- Moves humid air round an incubator chamber. It draws through a 56 mm inlet and throws the air outward into a flat duct.
- Distances are from the chamber's rear wall, forward along the motor shaft. The shaft is 6 mm thick, with a flat that leaves 5 mm. The flat runs from 14 mm to the tip at 30 mm.
- The duct's front sheet, with the inlet centred on the shaft, has its rear face at 34.2 mm. The duct's top is 44 mm above the shaft's axis.
- A bush round the shaft stands 3 mm out from the wall.
- Users pull the fan off without tools and must not be able to refit it back to front.
- Air at 45 °C and near saturation, 70 % ethanol, and steam at 121 °C.
- 2,000 a year.

Air comes in along the shaft and leaves sideways, so this is a radial wheel: a disc 80 mm across and 2 mm thick, with twelve blades on its front. The wheel clears the duct's top by 4 mm.

Polypropylene stands the steam and ethanol, and moulding makes disc, blades and hub in one shot. The blades are 1.9 mm thick at the root, close to the disc's 2 mm, and taper by 1° a side to leave the mould.

The bore is blind and 16 mm deep. The shaft's tip stops it, which sets the wheel 2.2 mm behind the inlet sheet. Put on back to front, it finds no hole.

Only the last 5 mm of the bore grips, at 5.92 mm on the 6 mm shaft; the rest is clear, so the wheel slides on easily. The flat drives it. A slit lets the hub's end spread, and a spring ring on a shouldered seat closes it on the shaft, so a firm pull takes the wheel off.

The part in build123d (millimetres):

```python
"""Fan. The disc's back lies on z = 0, 14 mm from the chamber's rear wall, and z runs forward along the shaft."""

from build123d import *

FAN_D = 80
BLADES = 12
SHAFT = 6
FAN_H, FAN_SEAT, FAN_BORE, RING_SEAT = 18, 11, 16, 12
ABOVE = (Align.CENTER, Align.CENTER, Align.MIN)


def outline(*corners):
    """A face through these corners; a third number rounds its corner."""
    with BuildSketch() as face:
        Polygon(*[corner[:2] for corner in corners], align=None)
        for x, y, radius in (corner for corner in corners if len(corner) == 3):
            fillet(face.vertices().sort_by_distance((x, y, 0))[0], radius)
    return face.sketch


def turned(*corners):
    """The body of revolution of an outline in (r, z)."""
    with BuildPart() as body:
        with BuildSketch(Plane.XZ):
            add(outline(*corners))
        revolve(axis=Axis.Z)
    return body.part


def d_section(d):
    with BuildSketch() as section:
        Circle(d / 2)
        split(bisect_by=Plane.YZ.offset(d / 2 - 1), keep=Keep.BOTTOM)
    return section.sketch


with BuildPart() as fan:
    Cylinder(FAN_D / 2, 2, align=ABOVE)
    with BuildSketch(Plane.XY.offset(2)):
        with PolarLocations(FAN_D / 2 - 9, BLADES):
            SlotOverall(16, 1.9, rotation=30)
        Circle(5.6)
    extrude(amount=FAN_H - 2, taper=1)
    add(turned((5.04, RING_SEAT), (6, RING_SEAT), (6, FAN_H), (4.98, FAN_H)), mode=Mode.SUBTRACT)
    disc = fan.faces().filter_by(Plane.XY).sort_by(Axis.Z)[1]
    fillet([edge for wire in disc.inner_wires() for edge in wire.edges()], 0.6)
    for d, deep, draft in ((SHAFT + 0.4, FAN_SEAT, 0.7), (SHAFT - 0.08, FAN_BORE, 0)):  # blind, so that it goes on one way only
        with BuildSketch():
            add(d_section(d))
        extrude(amount=deep, taper=draft, mode=Mode.SUBTRACT)
    with BuildSketch(Plane.YZ):  # the slit lets a spring ring close the hub on the shaft
        add(outline((-0.8, FAN_SEAT), (0.8, FAN_SEAT), (0.9, FAN_H), (-0.9, FAN_H)))
    extrude(amount=SHAFT, both=True, mode=Mode.SUBTRACT)

result = fan.part
```
